- Task: pushes a 2 mm shaft round on each downstroke of a lever and slips back over it on the upstroke. A pair shares the work.
- All sizes count from the shaft's axis.
- Swing: 14°, 20 times a second; as little of it as possible may be lost before the ring bites.
- Six film pawls stand on the shaft at 60°. The floor of each pawl's slot lies at a radius of 1.268 mm when free, and the slot is 0.2 mm wide. A pawl bears 7.5 mN end-on, at an arm of 1.01 mm.
- Torque for the pair: up to 25 µN m.
- Three 0.3 mm rods tie the ring to the lever, on a 3.2 mm circle at 90°, 210° and 330°.
- The chassis floor is 2.15 mm below the axis.
- Runs dry, indoors. Yearly need: 20.

The torque asks for at least 25 / (7.5 × 1.01) = 3.3 pawls, so four must push at once: two on each ring. The lost motion asks for fine steps. A bore of 62 teeth gives both. Opposite pawls always catch as a pair, and the next pair follows after 1.94°. With 60 teeth all six would catch together, but up to 6° of the 14° could be lost.

The ring is laser-cut from 0.025 mm stainless foil, thin enough to run free in the slots. Its teeth are 0.03 mm high on a 2.44 mm tip circle, so the pawls stay pressed down by 0.018 to 0.048 mm.

Since it swings, its outline is a plain 3.6 mm circle, which passes 0.35 mm above the floor. Lugs 0.7 mm across widen it round the three rod holes. Between a hole and the tooth roots 0.19 mm of steel remains. A nick at 0° marks the direction of the teeth. At 30° it couldn't: it would lie straight opposite the rod hole at 210°, so a ring turned over about that line would show the same holes, lugs and nick, and fit the rods with its teeth reversed. Its ramps, not its catches, would then meet the pawls on the downstroke. With the nick at 0°, a ring turned over can show it only at 60°, 180° or 300°.

The part in FreeCAD (millimetres):

```python
"""Input ratchet ring."""

import math
import FreeCAD as App
import Part
from FreeCAD import Vector

RING_FOIL = 0.025  # stainless steel: ratchet rings
ROD_D = 0.3  # pultruded carbon rod
KERF = 0.08  # the laser's finest focus, and so the narrowest slot
CORNER_R = KERF / 2  # inside corners of cut foil
GLUE_PLAY = 0.02  # across a glued seat
ROD_HOLE_D = ROD_D + GLUE_PLAY
TEETH, TOOTH_H = 62, 0.03
TOOTH_TIP_D = 2.44
INPUT_RING_D = 3.6
TIE_RODS = 3
ROD_CIRCLE, LUG_D = 3.2, 0.7
MARK_D, MARK_ANGLE = 0.2, 0  # a nick midway between two mirror lines of the rod holes tells which way the teeth face


def polar(r, degrees):
    return Vector(r * math.cos(math.radians(degrees)), r * math.sin(math.radians(degrees)), 0)


def rod_angles():
    return [90 + k * 360 / TIE_RODS for k in range(TIE_RODS)]


def ratchet_bore():
    """Saw teeth. Each gullet is a round catch, which stops a tab when the shaft tries to turn backward, and a ramp up to the next tip."""
    tip_r, root_r = TOOTH_TIP_D / 2, TOOTH_TIP_D / 2 + TOOTH_H
    centre_r = root_r - CORNER_R
    root_angle = math.degrees(math.acos((centre_r**2 + tip_r**2 - CORNER_R**2) / (2 * centre_r * tip_r)))
    centre, next_tip = polar(centre_r, root_angle), polar(tip_r, 360 / TEETH)
    onward = next_tip - centre
    foot_angle = math.degrees(math.atan2(onward.y, onward.x) - math.acos(CORNER_R / onward.Length))
    ramp_foot = centre + polar(CORNER_R, foot_angle)
    tooth = [
        Part.Arc(polar(tip_r, 0), polar(root_r, root_angle), ramp_foot).toShape(),
        Part.LineSegment(ramp_foot, next_tip).toShape(),
    ]
    edges = [edge.rotated(Vector(0, 0, 0), Vector(0, 0, 1), k * 360 / TEETH) for k in range(TEETH) for edge in tooth]
    return Part.Face(Part.Wire(edges))


def lugged(d):
    """A disc with a lug round each of the tie rods, its inside corners rounded."""
    disc_r, lug_r, rod_r = d / 2, LUG_D / 2, ROD_CIRCLE / 2
    corner_r = disc_r + CORNER_R  # from the disc's centre to the centre of a corner's arc
    spread = math.degrees(math.acos((corner_r**2 + rod_r**2 - (lug_r + CORNER_R) ** 2) / (2 * corner_r * rod_r)))

    def corner(rod_angle, side):
        """The ends and the middle of a corner's arc, from disc to lug."""
        rod = polar(rod_r, rod_angle)
        centre = polar(corner_r, rod_angle + side * spread)
        on_disc = polar(disc_r, rod_angle + side * spread)
        on_lug = rod + (centre - rod) * (lug_r / (lug_r + CORNER_R))
        inward = (on_disc - centre) + (on_lug - centre)
        return on_disc, centre + inward * (CORNER_R / inward.Length), on_lug

    edges = []
    for angle in rod_angles():
        start, start_mid, lug_start = corner(angle, -1)
        end, end_mid, lug_end = corner(angle, 1)
        next_start = corner(angle + 360 / TIE_RODS, -1)[0]
        edges += [
            Part.Arc(start, start_mid, lug_start).toShape(),
            Part.Arc(lug_start, polar(rod_r + lug_r, angle), lug_end).toShape(),
            Part.Arc(lug_end, end_mid, end).toShape(),
            Part.Arc(end, polar(disc_r, angle + 180 / TIE_RODS), next_start).toShape(),
        ]
    return Part.Face(Part.Wire(edges))


def ratchet_ring(d):
    up = Vector(0, 0, RING_FOIL)
    ring = lugged(d).extrude(up).cut(ratchet_bore().extrude(up))
    for angle in rod_angles():
        ring = ring.cut(Part.makeCylinder(ROD_HOLE_D / 2, RING_FOIL, polar(ROD_CIRCLE / 2, angle)))
    return ring.cut(Part.makeCylinder(MARK_D / 2, RING_FOIL, polar(d / 2, MARK_ANGLE)))


result = ratchet_ring(INPUT_RING_D)
Part.show(result)
```
